Rain that gets through the drone's chin inlet must not fly on into the camera's mount and the electronics. We need a baffle behind the right-hand mouths that stops drops and lets air pass.

With x aft of the wing's leading edge, y from the middle and z from the ground: the mouths open rearward at about x = -341, covered by mesh. They lie between y = 64 and the nose's flank, from z = 276 to 312 at most. The flank is a thin formed shell, roughly 90 mm out here, and the baffle can be bonded to it. The camera's sprung plate reaches out to y = 49 and up to z = 254, and sways a little. Water may run down the inside of the nose, where a drain waits in the floor.

The load is only air at 75 km/h. Nobody sees the part. 60 a year.

Drops fly straight while air can turn, so a wall across the stream separates them. The baffle is a shallow channel, 11 mm deep, that faces the mouths: a rear wall, an inner wall at y = 50, and an outer wall that follows the flank and gives the glue its area.

It covers z = 262 to 316, more than the mouths' height, and reaches 14 mm further inward than they do. Top and bottom are open. Water runs down the rear wall and drops out below, towards the drain. Air leaves above, below and through the gap of nearly 6 mm between mesh and inner wall.

The camera's plate stays 1 mm away sideways, and 8 mm lower, so it can sway freely.

I print it in ASA with walls of 1.5 mm, on its flat rear wall, so that the other walls rise without support. Only the outer wall is thicker: its inner face rises straight while the flank spreads aft, so it grows from 1.5 mm at the front edge to a little over 4 mm at the rear wall. It needs no paint.

The model, in FreeCAD:

```python
"""Right rain baffle."""

import math
import FreeCAD as App
import Part
from FreeCAD import Vector

BOND = 0.12
LINING = 0.18
LAND = 0.6  # blunts a feather edge
POD_END = 421
POD_SKIN = 1.2
PUSH_Z = 371
POD = (
    (-468, 4, 374, 384, 2, 2, 379), (-465, 15, 362, 392, 2, 2, 379), (-457, 28, 345, 399, 2, 2.1, 379),
    (-440, 45, 320, 408, 2.1, 2.3, 379), (-415, 62, 288, 417, 2.1, 2.6, 378), (-375, 83, 241, 427, 2.2, 3.2, 377),
    (-340, 96, 221, 433, 2.3, 3.8, 376), (-293, 107, 217, 439, 2.4, 4.4, 375), (-230, 116, 217, 443, 2.6, 4.8, 373),
    (-170, 119, 217, 444, 2.8, 5, 372), (-100, 119, 217, 442, 3, 5, 372), (-30, 119, 217, 435, 3.4, 5, 372),
    (30, 119, 217, 428.5, 4, 5, 372), (150, 117, 217, 428.5, 4, 5, 372), (265, 108, 217, 428.5, 4, 4.5, 372),
    (310, 100, 218, 428.5, 3.6, 4, 372), (356, 86, 231, 428, 3, 3.2, 372), (392, 66, 259, 421, 2.5, 2.6, 372),
    (411, 49, 292, 413, 2.2, 2.2, 371), (POD_END, 38, 333, 409, 2, 2, PUSH_Z))
LEAN, CROWN = 3, 1.5  # of the flanks; draft of the top and the belly
BAFFLE_X, BAFFLE_Y, BAFFLE_Z, BAFFLE_T = (-335, -324), 50, (262, 316), 1.5


def block(x0, x1, y0, y1, z0, z1):
    return Part.makeBox(x1 - x0, y1 - y0, z1 - z0, Vector(x0, y0, z0))


def curve(points):
    spline = Part.BSplineCurve()
    spline.interpolate(Points=[Vector(*p) for p in points], Parameters=[float(k) for k in range(len(points))])
    return spline.toShape()


def running(steps):
    """The running total of the steps, from 0."""
    run = [0]
    for step in steps:
        run.append(run[-1] + step)
    return run


def step_at(run, s):
    """The index of the step in which s lies."""
    return sum(r <= s for r in run[1:-1])


def faired(rows, sizes):
    """A curve through the rows that never overshoots them, as a function of 0 to 1; sizes: the columns that measure its length."""
    steps = [math.hypot(b[0] - a[0], max(abs(b[i] - a[i]) for i in sizes)) for a, b in zip(rows, rows[1:])]
    rates = [[(v - u) / h for u, v in zip(a, b)] for a, b, h in zip(rows, rows[1:], steps)]
    slopes = [rates[0]]
    for a, b in zip(rates, rates[1:]):
        slopes.append([2 * p * q / (p + q) if p * q > 0 else 0 for p, q in zip(a, b)])
    slopes.append(rates[-1])
    run = running(steps)

    def row(u):
        k = step_at(run, u * run[-1])
        t, h = (u * run[-1] - run[k]) / steps[k], steps[k]
        return [(1 + 2 * t) * (1 - t) ** 2 * a + t * (1 - t) ** 2 * h * p + t * t * (3 - 2 * t) * b + t * t * (t - 1) * h * q
                for a, b, p, q in zip(rows[k], rows[k + 1], slopes[k], slopes[k + 1])]
    return row


pod_row = faired(POD, (1, 2, 3))


def share_at(x):
    """How far along the rows' curve x lies."""
    low, high = 0, 1
    for _ in range(40):
        middle = (low + high) / 2
        if pod_row(middle)[0] < x:
            low = middle
        else:
            high = middle
    return low


def flank(row):
    """Points and normals of one side of a section, from the top to the keel."""
    _, half, z0, z1, above, below, mid = row
    out = []
    for high, power, count in ((z1 - mid, above, 7), (z0 - mid, below, 11)):
        fine, lean = [], LEAN * (high < 0)
        for k in range(401):
            cos, sin = abs(math.cos(math.pi / 800 * k)), math.sin(math.pi / 800 * k)
            wide, rise = (v * (cos ** power + sin ** power) ** (-1 / power) for v in (cos, sin))
            y = (half - math.tan(math.radians(lean)) * abs(high) * rise) * wide
            fine.append(complex(y, mid + (high - math.copysign(math.tan(math.radians(CROWN)) * y, high)) * rise))
        run, quarter = running([abs(b - a) for a, b in zip(fine, fine[1:])]), []
        for k in range(count + 1):
            s = run[-1] * k / count
            i = step_at(run, s)
            step = (fine[i + 1] - fine[i]) / (run[i + 1] - run[i])
            quarter.append((fine[i] + step * (s - run[i]), step / abs(step) * complex(0, -math.copysign(1, high))))
        out += quarter[::-1] if high > 0 else quarter[1:]
    return out


def side_points(x, inset):
    """(y, z) of the starboard side at x, inset square to the skin."""
    u = share_at(x)
    before, after = pod_row(max(u - 0.004, 0)), pod_row(min(u + 0.004, 1))
    points = []
    for (p, n), (a, _), (b, _) in zip(flank(pod_row(u)), flank(before), flank(after)):
        slope = ((b - a) * n.conjugate()).real / (after[0] - before[0])
        points.append(p - n * inset * min(math.hypot(1, slope), 5))
    return [(0 if k in (0, len(points) - 1) else p.real, p.imag) for k, p in enumerate(points)]


def section(x, inset):
    """A closed section at x."""
    points = side_points(x, inset)
    right = [(x, y, z) for y, z in points]
    left = [(x, -y, z) for y, z in reversed(points)]
    return Part.Wire([curve(right), curve(left)])


def hull(x0, x1, inset, count=7):
    """The smooth body of the rows from x0 to x1."""
    u0, u1 = share_at(x0), share_at(x1)
    stations = [x0, *(pod_row(u0 + (u1 - u0) * k / (count - 1))[0] for k in range(1, count - 1)), x1]
    return Part.makeLoft([section(x, inset) for x in stations], True, False, False, 8)


LINED = POD_SKIN + BOND


def make_rain_baffle():
    """The right one. The intake's air turns round it; the rain hits it, and runs down to the nose's drain."""
    x0, x1 = BAFFLE_X
    baffle = hull(x0 - 3, x1 + 3, POD_SKIN + LINING).common(block(x0, x1 - LAND, BAFFLE_Y, 120, *BAFFLE_Z))
    end = max(baffle.Faces, key=lambda f: f.CenterOfMass.x)
    baffle = baffle.fuse(end.extrude(Vector(LAND, 0, 0))).removeSplitter()
    hollow = Part.Face(section(x0, LINED + BAFFLE_T)).extrude(Vector(x1 - x0, 0, 0))
    hollow = hollow.common(block(x0 - 1, x1 - BAFFLE_T, BAFFLE_Y + BAFFLE_T, 120, 200, 450))
    return baffle.cut(hollow).removeSplitter()


result = make_rain_baffle()
Part.show(result)
```
